This piece shows a pool robot's state as a bar of light in its top cover, and keeps water off the LEDs down to 3 m. Two bosses under the cover, 102 mm apart, take 2.2 mm thread-forming screws from below; their end faces are the datum. The cover's outer skin lies 8.5 mm above it, slopes down forward by about 15 degrees, and has a round-ended slot of 80.5 x 6.5 mm midway between the bosses. The skin is 2.5 mm thick, and is sunk by 0.6 mm over a border 2 mm wide round the slot. It is curved: 6 mm ahead of the slot's centreline it slopes by about 20 degrees, and near the slot's ends it lies about 0.4 mm lower than in the middle. The LED board is 84 x 8 x 1 mm with the LEDs on top, and a 3 mm lead leaves it downward. Board and lead end are to be potted in resin. More than 4 mm below the datum, a camera housing stands 6.5 mm ahead of the slot's centreline. Sun and chlorinated water reach it. 60,000 are needed a year.

One clear piece does three jobs: window, board holder and potting cup. Polycarbonate is clear and takes knocks; it must be a UV-stabilised grade, as plain polycarbonate yellows in the sun. A polished two-plate mould forms the piece without slides.

The bar is 80 x 6 mm at its base, and its top follows the cover, so it does not stand out. The sunk border still leaves a groove 0.6 mm deep round it, which can catch dirt and has to be wiped. It is hollowed from below to leave about 2.5 mm under the outer face; a solid bar would sink as it cools.

Under it a cup, 90 x 12 mm outside, takes the board. The board's rim rests on a ledge round a 76 x 6 mm pocket, which keeps the LEDs clear. The cup runs 7.5 mm below the board, deep enough to bury the end of the lead's jacket as well as the joints. At 12 mm wide it passes the camera housing by 0.5 mm. Under the cover a square upper edge would run about 0.1 mm into the skin in front, near both ends. A 1.5 mm chamfer all round that edge leaves about 0.4 mm, with room for the play in the screw holes.

Two ears, 2 mm thick with 2.6 mm holes, lie against the bosses. The resin seals; the screws only hold.

The part in FreeCAD (millimetres):

```python
"""Light lens, where it sits in the robot: z points up and -y forward.

The bosses' end faces, the brief's datum, lie at z = 202.5, and the slot's centreline at y = -103.
"""

import math
import FreeCAD as App
import Part
from FreeCAD import Vector

DRAFT = 1.0
SIDES = (1, -1)
CLEAR = {2.2: 2.6, 2.9: 3.3, 3.5: 3.9, 4.2: 4.6}
BROW = ((0, -117, 206), (46, -116, 206), (84, -112, 206), (103, -107, 206), (114, -101, 206), (125, -89, 206), (132, -68, 206),
        (132, -15, 206), (131, 50, 206), (128, 98, 205), (120, 137, 204), (90, 152, 204), (44, 154, 204), (0, 154, 204))
CROWN = ((0, -103, 211), (42, -102, 211), (76, -98, 211), (94, -93, 211), (104, -87, 211), (113, -77, 211), (119, -58, 211),
         (121, -12, 212), (120, 46, 212), (117, 86, 212), (107, 116, 211), (78, 130, 210), (39, 135, 210), (0, 136, 210))
FOOT = ((0, -87, 214), (36, -86, 214), (64, -81, 214), (80, -74, 214), (89, -65, 214), (97, -52, 214), (103, -32, 214),
        (102, 0, 214), (99, 36, 215), (96, 70, 217), (85, 88, 218), (62, 95, 217), (31, 97, 217), (0, 97, 217))
LIGHT_Y = -103
LIGHT_HALF = 40
LIGHT_Z = 200.5
LIGHT_SCREW_X = 51
LIGHT_BOARD = (84, 8, 1.0)
LIGHT_CUP = 6
UP = Vector(0, 0, 1)


def slope(degrees):
    return math.tan(math.radians(degrees))


def outline_edges(plan, z, inset=0.0):
    """Arcs and lines round a plan (width, depth, radius) centred on the light, moved inward by inset."""
    width, depth, r = plan
    u, v = width / 2 - r, depth / 2 - r
    arcs = [Part.makeCircle(r - inset, Vector(x, LIGHT_Y + y, z), UP, 90 * k, 90 * k + 90)
            for k, (x, y) in enumerate(((u, v), (-u, v), (-u, -v), (u, -v)))]
    edges = []
    for arc, following in zip(arcs, arcs[1:] + arcs[:1]):
        edges += [arc, Part.makeLine(arc.valueAt(arc.LastParameter), following.valueAt(following.FirstParameter))]
    return edges


def ruled(near, far):
    """The solid between two like outlines, with true planes and cones."""
    faces = [Part.Face(Part.Wire(near)), Part.Face(Part.Wire(far))]
    for a, b in zip(near, far):
        a0, a1 = a.valueAt(a.FirstParameter), a.valueAt(a.LastParameter)
        b0, b1 = b.valueAt(b.FirstParameter), b.valueAt(b.LastParameter)
        if isinstance(a.Curve, Part.Circle):
            faces.append(Part.makeLine(a0, b0).revolve(a.Curve.Center, UP, 90))
        else:
            faces.append(Part.Face(Part.makePolygon([a0, a1, b1, b0, a0])))
    return Part.makeSolid(Part.Shell(faces))


def prism(plan, start, end, draft=0.0, inset=0.0):
    """An outline drawn along z from start to end, narrowing by the draft."""
    return ruled(outline_edges(plan, start, inset), outline_edges(plan, end, inset + abs(end - start) * slope(draft)))


def ring(half):
    """The closed, symmetric cubic curve of a row of control points, in six pieces."""
    points = [Vector(*p) for p in half] + [Vector(-x, y, z) for x, y, z in half[-2::-1]]
    points += points[1:2]
    joints = [(points[k - 1 if k else -3] + points[k] * 4 + points[k + 1]) * (1 / 6) for k in range(len(points) - 1)]
    breaks, edges = (0, 7, 10, 13, 16, 19, 26), []
    for a, b in zip(breaks, breaks[1:]):
        poles = [joints[a], (points[a] * 2 + points[a + 1]) * (1 / 3), *points[a + 1:b],
                 (points[b] * 2 + points[b - 1]) * (1 / 3), joints[b]]
        curve = Part.BSplineCurve()
        curve.buildFromPolesMultsKnots(poles, [4] + [1] * (b - a - 1) + [4], list(range(a, b + 1)), False, 3)
        edges.append(curve.toShape())
    return Part.Wire(edges)


LIGHT_PLAN = (LIGHT_BOARD[0] + 6, LIGHT_BOARD[1] + 4, 2.5)

bar = (2 * LIGHT_HALF, 6, 2.9)
lens = prism(bar, LIGHT_Z + 5, 216, DRAFT)
# The deep cup in which the light board and the end of its lead's jacket are potted; a chamfer round its top clears the cover's skin
lens = lens.multiFuse([
    prism(LIGHT_PLAN, LIGHT_Z, LIGHT_Z + 4, DRAFT),
    prism(LIGHT_PLAN, LIGHT_Z, LIGHT_Z - LIGHT_CUP, DRAFT),
    prism(LIGHT_PLAN, LIGHT_Z + 4, LIGHT_Z + 5.5, 45, 4 * slope(DRAFT)),
    prism((2 * LIGHT_SCREW_X + 7, 7, 3.4), LIGHT_Z, LIGHT_Z + 2),
]).removeSplitter()

# The cup's hollow, the slot above it, the hollow of the bar and the screw holes
lens = lens.cut([
    prism(LIGHT_PLAN, LIGHT_Z - LIGHT_CUP, LIGHT_Z + 2.5, DRAFT, 1.6),
    prism((76, 6, 1), LIGHT_Z + 2, LIGHT_Z + 4, DRAFT),
    prism(bar, LIGHT_Z + 3, 208.5, DRAFT, 1.8),
    *[Part.makeCylinder(CLEAR[2.2] / 2, 2, Vector(s * LIGHT_SCREW_X, LIGHT_Y, LIGHT_Z)) for s in SIDES],
]).removeSplitter()

# The top covers' outside trims the bar flush; the piece under it is the lens
skin = Part.makeLoft([ring(row) for row in (BROW, CROWN, FOOT)], False, False, False, 8)
pieces, _ = lens.generalFuse([skin])
result = min(pieces.Solids, key=lambda s: s.BoundBox.ZMin)
Part.show(result)
```
